- Drives a clamp's rod, in both directions, inside a round-ended bore of 83 x 42 mm.
- Pressure: up to 8 bar on either side, which gives 2.5 kN.
- Rod: 15.9 mm shank with a flat shoulder; beyond it a 10 mm stud 26 mm long, plain for the first 11.5 mm, then M10 for a lock nut (16 mm across flats) and washer. The stud must be sealed.
- Length: between the front cap and the rear buffer there is 25 mm left, after all travel.
- Rear buffer: a rubber ring, 22 mm inside and about 37 mm outside, centred on the rod. The stud and nut may enter its hole.
- The hard-anodised bore must not be scored.
- Needed: 1,000 a year.

The body is 82.6 x 41.6 mm, which leaves 0.2 mm a side, and 24 mm long, just within the room. That length takes two O-ring grooves with a guide band between them; the plastic band keeps the aluminium off the bore. Each groove's floor is 2.6 mm from the bore, so a 3 mm cord is squeezed by 0.4 mm, or 13%.

The nut sits in a 24 mm recess, over a hub 11.5 mm thick. The stud's O-ring lies in a small counterbore under the washer and not at the shoulder, so the rod keeps its full seat. Two pockets of 18 mm, 19 mm deep, take out weight and leave a 5 mm floor. They reach about 3.5 mm under the rubber buffer's rim, where a sharp mouth would cut the rubber in time, so both mouths have a 0.5 mm chamfer.

It is milled from 6061-T6. The outline is not round, so it cannot be turned; at this number milling needs no die, and outline, grooves and bore in one set-up stay true to each other.

The model, in CadQuery:

```python
"""Piston. The stud's O-ring lies under the washer, which leaves the rod's shoulder a full seat."""

import cadquery as cq

EDGE = 0.4  # broken edges
LEAD = 0.5  # chamfer of the outer rims and of the mouths that the rubber buffer meets: nut recess and pockets
BORE_L = 83
BORE_W = 42
PISTON_T, PISTON_PLAY, PISTON_WEB, NUT_ROOM = 24, 0.2, 11.5, 24
GROOVE_W = 4
GROOVE_DEEP = 2.6
GROOVES = (4.5, 19.5)
BAND_W = 6
BAND_T = 1.5
POCKETS, POCKET_D, POCKET_DEEP = [(-24, 0), (24, 0)], 18, 19
STUD_M = 10
STUD_RING_D = 12.4
STUD_RING_L = 2


piston = (
    cq.Workplane("XY")
    .slot2D(BORE_L - 2 * PISTON_PLAY, BORE_W - 2 * PISTON_PLAY)
    .extrude(PISTON_T)
    .faces(">Z")
    .workplane(origin=(0, 0, PISTON_T))
    .hole(NUT_ROOM, PISTON_T - PISTON_WEB)
    .pushPoints(POCKETS)
    .hole(POCKET_D, POCKET_DEEP)
    .faces("<Z or >Z")
    .edges()
    .chamfer(LEAD)
)

for z, width, depth in [(z, GROOVE_W, GROOVE_DEEP) for z in GROOVES] + [(PISTON_T / 2, BAND_W, BAND_T)]:
    groove = (
        cq.Workplane("XY", origin=(0, 0, z))
        .slot2D(BORE_L + 2, BORE_W + 2)
        .slot2D(BORE_L - 2 * depth, BORE_W - 2 * depth)
        .extrude(width / 2, both=True)
    )
    piston = piston.cut(groove)

# stud hole with the O-ring's seat at its top
stud_hole = (
    cq.Workplane("XZ")
    .polyline(
        [
            (0, 0),
            (STUD_M / 2 + EDGE, 0),
            (STUD_M / 2, EDGE),
            (STUD_M / 2, PISTON_WEB - STUD_RING_L),
            (STUD_RING_D / 2, PISTON_WEB - STUD_RING_L),
            (STUD_RING_D / 2, PISTON_WEB - EDGE),
            (STUD_RING_D / 2 + EDGE, PISTON_WEB),
            (0, PISTON_WEB),
        ]
    )
    .close()
    .revolve(360, (0, 0, 0), (0, 1, 0))
)

result = piston.cut(stud_hole)
```
